On one side of a toothed pulley the belt needs something to stop it wandering off. The other side is already dealt with. The belt's back runs at 15.9 mm radius, and its edge may touch this piece lightly at up to 3,125 rpm.

The piece turns with the shaft, on a ground seat of 17.02 mm diameter. It fills the 1.9 mm between the pulley's end face and a 6202 bearing, and sets the bearing's place. It may touch that bearing's inner ring only, which is about 21 mm across; the outer ring and seal stand still. Shaft, pulley and bearings are drawn out together through a 35 mm bore. The air is dry, and nobody will service it. 500 a year.

It is a ring with two jobs: guide the belt's edge and space the bearing. I turn it from 303 stainless bar, which cuts freely and needs no plating, and part it off; the face toward the bearing is then ground, since it sets the bearing's position.

The rim is 34 mm across. That leaves 0.5 mm a side in the 35 mm bore and stands 1.1 mm above the belt's back. On the belt side the rim is bevelled from 15.8 to 17 mm radius, so that an edge that climbs is led back.

The rim is 1.4 mm thick. A hub 20 mm across stands 0.5 mm further and meets the inner ring alone, so the rim keeps that 0.5 mm from the standing parts of the bearing. The bore is 17 mm, a press on the 17.02 mm seat, with a 0.3 mm lead-in at the pulley side.

CAD program (FreeCAD, mm):

```python
"""Pulley flange."""

import FreeCAD as App
import Part
from FreeCAD import Vector

LEAD = 0.3  # lead-in at the mouth of each tapped or reamed hole
BEAM_W = 60
PULLEY_W, RIM_BEVEL, RIM_FLARE = 21, 1.2, 0.3  # between the flanges of both pulleys, and their lead-in
SEAL_T = 5
CLIP_GROOVE_W = 1.6
DRIVE_BEARING = (15, 35, 11)
CLIP_X = BEAM_W / 2 - SEAL_T - CLIP_GROOVE_W
SHOULDER_X, SHOULDER_D = CLIP_X - DRIVE_BEARING[2], 20
PULLEY_BORE, RIM_D, RIM_T = 17, 34, 1.4  # the flanges pass through the housing's bore


def rim_profile(d, thickness):
    """(from the belt's middle, radius) over a pulley's flange, from the belt's side outward."""
    face = PULLEY_W / 2
    return [(face, d / 2 - RIM_BEVEL), (face + RIM_FLARE, d / 2), (face + thickness, d / 2)]


def drive_rim():
    """Either flange of the drive pulley, with the hub that meets the bearing's inner ring."""
    return rim_profile(RIM_D, RIM_T) + [(PULLEY_W / 2 + RIM_T, SHOULDER_D / 2), (SHOULDER_X, SHOULDER_D / 2)]


bore, face = PULLEY_BORE / 2, PULLEY_W / 2
points = [(bore, face + LEAD), (bore + LEAD, face), *[(r, z) for z, r in drive_rim()], (bore, SHOULDER_X)]
profile = Part.makePolygon([Vector(r, 0, z) for r, z in points + points[:1]])

result = Part.Face(profile).revolve(Vector(0, 0, 0), Vector(0, 0, 1), 360)
Part.show(result)
```
